A fan of 104 mm, 10 mm thick, pushes warm air out through a grille in a pump's 1 mm rear panel. Without a shroud the air would curl back into the box. From the panel's inner face and the fan's axis, the fan lies between 26.5 and 36.5 mm in, and the grille fills a circle of 108 mm. The panel has three holes for 2.9 mm tapping screws at 61 mm radius, 120° apart, the first straight down. The floor is 68 mm below the axis, the top flange 59 mm above, and a fuse holder with a 15 mm nut sits 47 mm to one side and 48 mm up. The air can reach 60 °C; 3,000 a year.

The duct is a plain ring from grille to fan, moulded in PA6-GF30, which stays round at 60 °C.

Its bore is 108 mm at the fan, 2 mm clear of the blades all round, and matches the grille at the panel. It is 34 mm long and so covers 7.5 mm of the fan's thickness. The wall is 2 mm and flares by 0.6 mm towards the panel, which is the 1° of draft the core needs. At 56.6 mm the widest radius still clears the top flange and the fuse holder's nut.

Three bosses, 6.4 mm across and 10 mm high, stand outside the ring on short 2 mm webs, so they take no air space and leave no thick lump in the wall. Their 2.3 mm holes let the screws cut their own thread.

The part in FreeCAD (millimetres):

```python
"""Fan duct. It stands on the rear panel, at z = 0."""

import math

import FreeCAD as App
import Part
from FreeCAD import Vector

FAN_WALL = 2
DUCT_BORE = 108
DUCT_L = 34
DUCT_BOSS = 6.4
DUCT_BOSS_H = 10
DUCT_PILOT = 2.3
DUCT_SCREW_R, DUCT_SCREWS = 61, 3

Z = Vector(0, 0, 1)

r, flare = DUCT_BORE / 2, 0.6
duct = Part.makeCone(r + flare + FAN_WALL, r + FAN_WALL, DUCT_L)
duct = duct.cut(Part.makeCone(r + flare, r, DUCT_L))

# One screw boss on +x, with 1 degree of draft, and the rib that ties it to the wall
taper = DUCT_BOSS_H * math.tan(math.radians(1))
screw = Vector(DUCT_SCREW_R, 0, 0)
boss = Part.makeCone(DUCT_BOSS / 2, DUCT_BOSS / 2 - taper, DUCT_BOSS_H, screw)
half = FAN_WALL / 2
section = Part.makePolygon([
    Vector(r + 1, -half, 0),
    Vector(r + 1, half, 0),
    Vector(r + 1, half - taper, DUCT_BOSS_H),
    Vector(r + 1, -half + taper, DUCT_BOSS_H),
    Vector(r + 1, -half, 0),
])
rib = Part.Face(section).extrude(Vector(DUCT_SCREW_R - r - 1, 0, 0))
pilot = Part.makeCone(DUCT_PILOT / 2 + 0.05, DUCT_PILOT / 2 - 0.05, DUCT_BOSS_H, screw)

angles = [-90 + i * 360 / DUCT_SCREWS for i in range(DUCT_SCREWS)]
duct = duct.multiFuse([s.rotated(Vector(), Z, a) for a in angles for s in (boss, rib)])
duct = duct.removeSplitter()
for a in angles:
    duct = duct.cut(pilot.rotated(Vector(), Z, a))

result = duct
Part.show(result)
```
